A touchscreen on a cart hangs from a vertical steel tube, 28 mm outside with a 2 mm wall. We need the foot that stands this tube on a horizontal 6 mm steel plate, 200 a year. Taking the plate's top as datum, the screen's tilt axis lies 375 mm up and 260 mm out to one side; screen and bracket weigh 3 kg. Someone may push there with 50 N, which bends the tube with up to 27 N m at the plate, or twists it with 13 N m when the swing arm is at its stop. Upright steel cheeks leave 57 mm clear on each side of the tube's axis. The tube must come out for service.

A round socket with a flange is a plain turned part, and 6061 is strong enough, so I turn it from bar.

The bore is 28.2 mm and runs through the whole 55 mm height. Over that length 0.2 mm of play would let the screen's end move about 1.4 mm, until the set screws take it up. There are two M6 set screws on one side, 22 and 44 mm up, in a 5.9 mm wall. Twisting puts 13 / 0.014 = 930 N on the tube's surface. With friction of 0.15 at the screw and at the wall opposite, each screw must press with about 1.6 kN.

The flange is 62 mm across and 8 mm thick, well inside the cheeks. Three M5 screws on a 25.5 mm radius clear the 40 mm boss with their heads. The worst tilt pulls one of them with about 400 N.

CAD program (FreeCAD, mm):

```python
"""Post foot."""

from math import cos, radians, sin

import FreeCAD as App
import Part
from FreeCAD import Vector

POST = (28, 2)
POST_FOOT, POST_BOSS, POST_FOOT_R = (62, 8), (40, 55), 25.5
POST_PLAY = 0.2
CLEAR = {2.5: 2.9, 3: 3.4, 4: 4.5, 5: 5.5, 6: 6.6, 8: 9, 12: 13}


def section(*corners):
    """Half section for a revolve about Z, from (radius, z) or (radius, z, chamfer)."""
    points = []
    for before, here, after in zip(corners[-1:] + corners[:-1], corners, corners[1:] + corners[:1]):
        spot = Vector(here[0], 0, here[1])
        if len(here) > 2:
            points += [spot + (Vector(end[0], 0, end[1]) - spot).normalize() * here[2] for end in (before, after)]
        else:
            points.append(spot)
    return Part.Face(Part.makePolygon(points + points[:1]))


def ring_of(radius, count, start=0.0):
    """Evenly spaced points on a circle."""
    return [(radius * cos(radians(start + 360 * k / count)), radius * sin(radians(start + 360 * k / count))) for k in range(count)]


def bore(diameter, z0, z1, points=((0, 0),)):
    return [Part.makeCylinder(diameter / 2, z1 - z0, Vector(x, y, z0)) for x, y in points]


def drill(places, diameter, depth, above=0.0):
    """Holes that run down the Z axis of each place."""
    return [Part.makeCylinder(diameter / 2, depth + above, spot + outward * above, -outward) for spot, outward in places]


POST_FOOT_SCREWS = ring_of(POST_FOOT_R, 3, 90)
POST_SET_SCREWS = [(Vector(0, -POST_BOSS[0] / 2, z), Vector(0, -1, 0)) for z in (22, 44)]
POST_BORE = POST[0] + POST_PLAY

hole = POST_BORE / 2
foot = section(
    (hole, 0, 0.5),
    (POST_FOOT[0] / 2, 0, 0.5),
    (POST_FOOT[0] / 2, POST_FOOT[1], 0.5),
    (POST_BOSS[0] / 2, POST_FOOT[1]),
    (POST_BOSS[0] / 2, POST_BOSS[1], 1),
    (hole, POST_BOSS[1], 1),
).revolve(Vector(0, 0, 0), Vector(0, 0, 1), 360)
foot = foot.cut(bore(CLEAR[5], 0, POST_FOOT[1], POST_FOOT_SCREWS))
foot = foot.cut(drill(POST_SET_SCREWS, 6, 8, above=1))

result = foot
Part.show(result)
```
